Design the lever that shows at a relay's front whether its contacts have thrown. It turns on two 2.2 mm pegs, 29.4 mm over their ends, on a bar 27.2 mm long. From their axis, measure forward to the front and up. Two 1.2 mm round lugs, 13.3 to 14.7 mm either side of the middle, stand 9.4 mm forward and 3.5 mm up; they drop 0.82 mm when the relay pulls in.

The window is 2.8 mm wide and 1.7 mm high, centred 7.3 mm up and 9.4 mm to one side. It must be clear at rest and filled when pulled in. The housing's end is 30.8 mm forward, a live blade tail ends at 29 mm, 6 mm up, and a fixed finger fills 5.3 to 6.9 mm on the window's side, 4.7 to 6.7 mm up, from 24.5 mm forward to the housing's end. The housing leaves 31 mm of width and 11.2 mm above the axis. It is warm and sometimes damp. Yearly quantity: 300,000.

The lugs move too little to see, so the flag sits at the end of a long arm: 29.3 mm against 9.4 mm turns 0.82 mm into about 2.6 mm.

I mould it in unfilled PA6 V0, because its cheeks have to flex. Each is about 1 mm thick and springs out roughly 0.9 mm to pass over a peg. A bridge joins them at the top, and slots 1.3 mm high take the lugs.

A finger 0.8 mm thick runs forward from the bridge and carries the flag, 3.2 mm wide and 2.1 mm high. It is wider than the window and clears the fixed finger by 0.9 mm. The flag is only 0.6 mm thick, as it swings between the blade tail and the housing's end. Pulled in, it keeps 0.68 mm to the end, which leaves the nylon room to swell.

Play in eyes and slots is the weak spot, where the flag's weight doesn't take it up. With slots 1.4 mm high the flag would then move only about 1.5 mm. That can't fill a window 1.7 mm high: pulled in, a strip of up to 0.2 mm would stay open. So the slots leave the lugs only 0.1 mm, which brings the travel to about 1.8 mm. That is just 0.1 mm more than the window's height, so the slots' height is the size to hold in moulding. The flag is 2.1 mm high because at 2 mm its lower edge would only just reach the window's when pulled in.

The model, in CadQuery:

```python
"""Flag lever."""

import math

import cadquery as cq

DRAFT = 0.6
PLAY = 0.2  # running fits of mouldings
SLOT_PLAY = 0.1  # closer for the lugs in their slots, as the long arm triples it at the flag
FOOT_Z = 4.6
COIL_H = 16.3
INSULATOR_T = 0.25
STACK_PIP_H = 0.25
POLE_H = 2.1
IRON = 2
PIVOT_X, SWING = 42.5, 3  # in the relay: the lugs swing about this place, by 3 degrees
YOKE_H = COIL_H + STACK_PIP_H + INSULATOR_T + POLE_H
POLE_Z = FOOT_Z + YOKE_H
DRIVER_AT = -15.7
DRIVER_D = 1.2
FULCRUM_X, FULCRUM_Z, FULCRUM_D, EYE_R = 17.5, 22.8, 2.2, 1.9
LEVER_W, LEVER_INSIDE, LEVER_T, LEVER_H, BRIDGE_AT, BRIDGE_L = 29.4, 27.4, 0.8, 10.7, 6.5, 6.8
CHEEK_KNEE, CHEEK_SHOULDER, CHEEK_HEEL, SLOT_L = (4.6, 0.7), 8, 1.3, 4.6
PIP_AT, PIP_D, PIP_H = (3.4, 3.3), 1.8, 0.4
FINGER_Y = -7
FINGER_W = 8
FLAG_L = 29.3
FLAG_Y, FLAG_W, FLAG_H, FLAG_T = -9.4, 3.2, 2.1, 0.6  # passes the housing's fixed finger by 0.9, more than the side play of lever and housing
ARM = cq.Location((PIVOT_X, 0, POLE_Z), (0, 1, 0), SWING)
DRIVER = cq.Vector(*(ARM * cq.Location((DRIVER_AT, 0, IRON))).toTuple()[0])


def on_eye(angle):
    a = math.radians(angle)
    return EYE_R * math.cos(a), EYE_R * math.sin(a)


heel = BRIDGE_AT + BRIDGE_L
cheek = (
    cq.Workplane("XZ")
    .polyline([on_eye(-60), CHEEK_KNEE, (heel, CHEEK_HEEL), (heel, LEVER_H), (BRIDGE_AT, LEVER_H),
               (BRIDGE_AT, CHEEK_SHOULDER), on_eye(130)])
    .close()
    .extrude(LEVER_W / 2, both=True)
    .edges("|Y").edges(">X").edges("<Z").fillet(0.8)
    .edges("|X and >Z").fillet(0.6)
)
eye = cq.Workplane("XZ").circle(EYE_R).extrude(LEVER_W / 2, both=True)
openings = (
    cq.Workplane("XZ")
    .circle((FULCRUM_D + PLAY) / 2)
    .moveTo(DRIVER.x - FULCRUM_X, DRIVER.z - FULCRUM_Z)
    .rect(SLOT_L, DRIVER_D + SLOT_PLAY)
    .extrude(LEVER_W, both=True)
)

# room between the cheeks, wider towards the bottom by the draft
top, depth = LEVER_H - LEVER_T, 2 * LEVER_H
half = LEVER_INSIDE / 2
half_low = half + depth * math.tan(math.radians(DRAFT))
inside = (
    cq.Workplane("YZ")
    .polyline([(-half, top), (half, top), (half_low, top - depth), (-half_low, top - depth)])
    .close()
    .extrude(FLAG_L, both=True)
)

finger = cq.Workplane("XY", origin=(heel, FINGER_Y, LEVER_H - LEVER_T)).box(
    FLAG_L - heel, FINGER_W, LEVER_T, centered=(False, True, False)
)
flag = cq.Workplane("XY", origin=(FLAG_L - FLAG_T, FLAG_Y, LEVER_H - FLAG_H)).box(
    FLAG_T, FLAG_W, FLAG_H, centered=(False, True, False)
)
pip = (
    cq.Workplane("XZ", origin=(0, -LEVER_W / 2, 0))
    .center(*PIP_AT)
    .circle(PIP_D / 2)
    .extrude(PIP_H, taper=30)
    .faces("<Y").edges().fillet(0.5)
)

result = (
    cheek.union(eye)
    .cut(openings)
    .cut(inside)
    .union(finger)
    .union(flag)
    .union(pip)
    .union(pip.mirror("XZ"))
)
```
